Stabilisers keep a tractor's lower hitch links from swinging sideways. Each ends in a ball joint on a 20 mm pin, and this piece holds the pin's outer end.

Datum: the rear face of a 25 mm steel base plate, at the height of the drawbar's underside.

- Pin axis across the tractor, 35 mm behind the face and 92 mm up
- The ball is 28 mm wide; on its other side stands a 12 mm plate that takes the pin's inner end
- The stabiliser pulls or pushes with 17 kN on a 25% slope, 20° outward from straight back
- It also swings up and down with the link, from 20° below level to 31° above
- Two per tractor, 240 a year, in mud

With plates on both sides of the ball the pin is in double shear, and this lug takes about half of the 17 kN.

The outward pull is what sizes it: 17 kN × sin 20° = 6 kN, acting 35 mm from the base. If this lug takes all of it, the 61 mm high root of a 12 mm plate sees about 143 MPa. S355 holds that with room to spare.

The lower edge drops toward the base for a longer weld, and the outline leaves 14 mm of metal round the pin hole at the top and rear. It ends 59 mm from the base.

It is laser cut and welded on. The hole is reamed afterwards in line with the opposite plate, since welding would pull two finished holes out of line.

The part in CadQuery (millimetres):

```python
"""Anchor lug."""

import cadquery as cq

LINK_PIVOT = (2380, 462)
TAIL_X = 2320
SMALL_PIN = 20
EAR_PLATE = 12
JAW_BASE = 25
DRAWBAR_Z = 370
JAW_ROOT = TAIL_X + JAW_BASE
TOP = LINK_PIVOT[1] + 24
NOSE_X = LINK_PIVOT[0] + 24


def corner(x, y):
    """Selects the upright edge at a corner of the plate."""
    return cq.selectors.NearestToPointSelector((x, y, EAR_PLATE / 2))


result = (
    cq.Workplane("XY")
    .polyline([(JAW_ROOT, 405), (2404, 438), (NOSE_X, TOP), (JAW_ROOT + 15, TOP), (JAW_ROOT, 466)])
    .close()
    .moveTo(*LINK_PIVOT)
    .circle(SMALL_PIN / 2)
    .extrude(EAR_PLATE)
    .edges(corner(2404, 438)).fillet(15)
    .edges(corner(NOSE_X, TOP)).fillet(22)
    .edges(corner(JAW_ROOT + 15, TOP)).fillet(10)
    .translate((-JAW_ROOT, -DRAWBAR_Z, 0))
)
```
